On the shaft of a levitated pump, laminated steel rings serve as targets for bearing magnets and position sensors. They need a spacer that keeps them in place and magnetically apart.

- It fills 6 mm of shaft between a magnet's target and a sensor's target. The same piece also backs the lowest sensor target.
- The shaft is alloy steel, ground to 25.95 mm. The spacer must grip it at 35,000 rpm and 100 K above room temperature, without yielding when cold.
- The targets on either side are ground to 34 mm outside after assembly, in one pass over the whole row.
- The fixed bore around them is 34.8 mm, and the shaft can shift 0.15 mm in it.
- It should not bridge magnetic flux from one target to the other.
- The surroundings are dry nitrogen, without oil.
- Three go into each pump, 1,500 a year.

Flux must not cross from the magnet's target to the sensor's, which rules out ordinary steel. Austenitic stainless is practically non-magnetic, and a plain turned ring 6 mm long does the job.

The bore is 25.92 mm, 0.03 mm tight on the shaft. Stainless grows more than the shaft: 4 × 10⁻⁶ × 100 K × 25.9 mm takes 0.010 mm of the grip, and spinning takes about 0.004 mm. Some 0.016 mm remains.

The cold fit decides the grade. Its stress is at most 0.03 / 25.92 × 200 GPa = 230 MPa. The nitrogen in 316LN lifts its yield to about 280 MPa, while ordinary 316L can yield near 200 MPa and would lose part of its grip.

The outside is 34 mm, flush with the targets. The grinding wheel can pass over the row without a step, and the ring backs the full width of the bonded sheets next to it.

The part in FreeCAD (millimetres):

```python
"""Collar."""

import FreeCAD as App
import Part
from FreeCAD import Vector

TARGET_R = 17
COLLAR_L = 6
SHAFT_R = 12.96

outer = Part.makeCylinder(TARGET_R, COLLAR_L)
bore = Part.makeCylinder(SHAFT_R, COLLAR_L)

result = outer.cut(bore)
Part.show(result)
```
